Between a robot's shoulder reducer and the crank it drives stands one leg of the lower arm. Your hub takes the torque through that leg, and the leg's bearing runs on it.

Datum is the crank's face, with distances toward the reducer:

- Crank: a 100 mm bore, 6 deep, and 14 M20 threads on a 150 mm circle.
- Reducer: its output face at 62 mm, with a 100 mm pilot standing 5 mm proud toward you. The same 14 screws come through it.
- Bearing 61836, 180 by 225 by 22 mm: its inner ring lies from 37 to 59 mm. A 3 mm shim fills the gap, and the reducer clamps ring and shim.

Torque is 6.4 kN m in steady work and up to 18 kN m in an emergency stop, reversing. The bearing brings about 20 kN radially. 150 a year, in a dusty hall; the bearing is sealed.

The hub is a thick ring clamped between two faces, so friction carries the torque. Fourteen M20 screws of about 160 kN hold 14 × 160 × 0.15 × 0.075 = 25 kN m, against 18. That takes screws of class 12.9 and both faces degreased: oiled, at 0.10, they would hold only 16.8. So assembled, the joint needs no key or dowel.

C45 turned from bar takes the clamping pressure and a ground seat. At the crank a spigot of 99.94 mm, 5 high, enters the bore. At the reducer a 100 mm recess, 6 deep, takes the pilot. A 70 mm bore lightens the middle.

The bearing's seat is 180.04 mm, a press fit for the ring that turns with the hub. It ends at a 192 mm shoulder, 37 mm from the crank, against which ring and shim are clamped.

The 22 mm screw holes leave only 4 mm of wall under the seat. I accept that, since circle and bearing are given. Seat and reducer recess are turned in one chucking, and the hub is clocked true on the recess before the seat is ground, so that bearing and reducer share an axis.

The part in FreeCAD (millimetres):

```python
"""Crank hub. Carries the reducer's torque through the lower arm's right leg to the crank"""

import math
import FreeCAD as App
import Part
from FreeCAD import Vector

SLIP = 0.06
LARGE_SEAT = 0.04
CLEARANCE = {3: 3.4, 4: 4.5, 5: 5.5, 6: 6.6, 8: 9, 10: 11, 12: 13.5, 16: 17.5, 20: 22}


def polar(radius, angle):
    return radius * math.cos(math.radians(angle)), radius * math.sin(math.radians(angle))


def ring(radius, count, start=0):
    return [polar(radius, start + 360 * k / count) for k in range(count)]


MAIN_REDUCER_PILOT = 100
PILOT_H = 5
CRANK_BEARING = (180, 225, 22)  # 61836
OUTPUT_X = 120
CRANK_BEARING_X = 95
CRANK_HALF = 58
CRANK_BOLT_SIZE = 20
CRANK_BOLT_SPOTS = ring(75, 14)


def stepped(start, outside, inside, lead_in):
    """The profile of a turned piece: diameters, each with the z where it ends, and a lead-in on every corner."""
    def side(steps):
        starts = [start] + [z for _, z in steps]
        return [Vector(d / 2, 0, z) for (d, end), begin in zip(steps, starts) for z in (begin, end)]

    points = side(outside) + side(inside)[::-1]
    profile = []
    for before, p, after in zip(points[-1:] + points, points, points[1:] + points[:1]):
        into, onward = p - before, after - p
        if into.cross(onward).y < 0 and min(into.Length, onward.Length) > 2 * lead_in:
            profile += [p - into.normalize() * lead_in, p + onward.normalize() * lead_in]
        else:
            profile.append(p)
    return profile


def turned(profile):
    face = Part.Face(Part.makePolygon(profile + profile[:1]))
    return face.revolve(Vector(0, 0, 0), Vector(0, 0, 1), 360)


HUB_L = OUTPUT_X - CRANK_HALF
CRANK_HUB_PROFILE = stepped(
    -PILOT_H, [(MAIN_REDUCER_PILOT - SLIP, 0), (CRANK_BEARING[0] + 12, CRANK_BEARING_X - CRANK_HALF), (CRANK_BEARING[0] + LARGE_SEAT, HUB_L)],
    [(70, HUB_L - PILOT_H - 1), (MAIN_REDUCER_PILOT, HUB_L)], 1)
CRANK_HUB_HOLES = [Part.makeCylinder(CLEARANCE[CRANK_BOLT_SIZE] / 2, HUB_L, Vector(x, y, 0)) for x, y in CRANK_BOLT_SPOTS]

result = turned(CRANK_HUB_PROFILE).cut(CRANK_HUB_HOLES)
Part.show(result)
```
